Owners of a floor robot need a small hand tool to clear hair from its 40 mm roller, which has rubber blades and rows of nylon bristles. The tool is stored loose in a recess under the lid, 77.2 by 17.2 mm with 4.6 mm corners, where 3.5 mm of height is free, and one goes with each of 200,000 robots a year. Expect pulls of about 20 N, dust and some damp.

The recess allows a flat plate, and a flat plate is the cheapest thing to mould: 76 x 16 x 2.4 mm in ABS, with every opening straight through, so two mould halves form it without slides. It has 0.6 mm of play all round in its recess and lies well under the lid.

One end is a comb. Five slots, 1.3 mm wide and about 7 mm deep, leave four teeth of 1.3 mm between them, fine enough to enter the bristles. If those four share the 20 N pull square to the plate, each sees 5 × 7/(1.3 × 2.4²/6) = 28 MPa at its root, which ABS bears.

Near the other end a 3 mm slot runs in from the edge at 35° and makes a hook, which catches a wound strand and lifts it off the roller. An 8 mm hole sits beside it.

The model, in CadQuery:

```python
"""Cleaning tool. A comb with a hook, for the roller."""

import cadquery as cq

TOOL_SIZE = (76, 16)

length, width = TOOL_SIZE

tool = (
    cq.Workplane("XY")
    .box(length, width, 2.4, centered=(True, True, False))
    .edges("|Z")
    .fillet(4)
)

comb = (
    cq.Workplane("XY")
    .center(length / 2 - 3, 0)
    .rarray(1, 2.6, 1, 5)
    .rect(8, 1.3)
    .extrude(2.4)
)
hole = cq.Workplane("XY").center(-length / 2 + 8, 0).circle(8 / 2).extrude(2.4)
hook = (
    cq.Workplane("XY")
    .transformed(offset=(-length / 2 + 18, width / 2 - 1, 0), rotate=(0, 0, 35))
    .rect(12, 3)
    .extrude(2.4)
)

result = tool.cut(comb).cut(hole).cut(hook)
```
